A 14 g laser range sensor looks forward from the front of a drone's hub and needs a mount on the hub's lower plate. Take the plate's top as z = 0 and the sensor's flat back as y = 0, with y forward. The sensor is 42 mm wide and 20 mm high, centred at z = 16, with M3 threads in its back at x = ±13. A 3 mm lead leaves the middle of its back. The plate offers two 3.4 mm holes at x = ±13, y = −13, and a second plate closes the space at z = 32. The mount works outdoors beside spinning rotors, and 10 are needed a year.

With only 14 g to carry, even three times gravity is 0.4 N. Stiffness and screw access settle the shape, not strength. Ten a year also rules out a mould, so I print it in PA12 powder, which needs no tool and no bending.

It is a plain angle, 40 mm wide and 3 mm thick. The upright is 26 mm high, level with the sensor's top and 6 mm below the upper plate. The foot runs 19 mm back, which leaves about 4 mm of material behind the bolt holes. A 3 mm fillet stiffens the inside corner and stays clear of the bolt heads.

Both pairs of holes are 3.4 mm. The sensor's screws enter from behind and the foot's from above, and their heads do not meet. An 8 mm hole between the upper pair clears the lead.

The part in CadQuery (millimetres):

```python
"""Sensor bracket. An angle whose back is y = 0; the range sensor is screwed to it."""

import cadquery as cq

M3_CLEAR = 3.4
SENSOR_Y = 112
SENSOR_BOLTS = 26
SENSOR_BOLT_Y = 99
BRACKET_W, BRACKET_L, BRACKET_H, BRACKET_T, SENSOR_Z = 40, 19, 26, 3, 16

SENSOR_HOLES = [(s * SENSOR_BOLTS / 2, SENSOR_BOLT_Y) for s in (1, -1)]

piece = (
    cq.Workplane("YZ")
    .polyline([(0, 0), (0, BRACKET_H), (-BRACKET_T, BRACKET_H), (-BRACKET_T, BRACKET_T), (-BRACKET_L, BRACKET_T), (-BRACKET_L, 0)])
    .close()
    .extrude(BRACKET_W / 2, both=True)
    .edges(cq.selectors.NearestToPointSelector((0, -BRACKET_T, BRACKET_T)))
    .fillet(BRACKET_T)
)

base_holes = (
    cq.Workplane("XY")
    .pushPoints([(x, y - SENSOR_Y) for x, y in SENSOR_HOLES])
    .circle(M3_CLEAR / 2)
    .extrude(BRACKET_T)
)
back_holes = (
    cq.Workplane("XZ")
    .pushPoints([(x, SENSOR_Z) for x, _ in SENSOR_HOLES])
    .circle(M3_CLEAR / 2)
    .extrude(BRACKET_T)
)
middle_hole = cq.Workplane("XZ").center(0, SENSOR_Z).circle(8 / 2).extrude(BRACKET_T)

result = piece.cut(base_holes).cut(back_holes).cut(middle_hole)
```
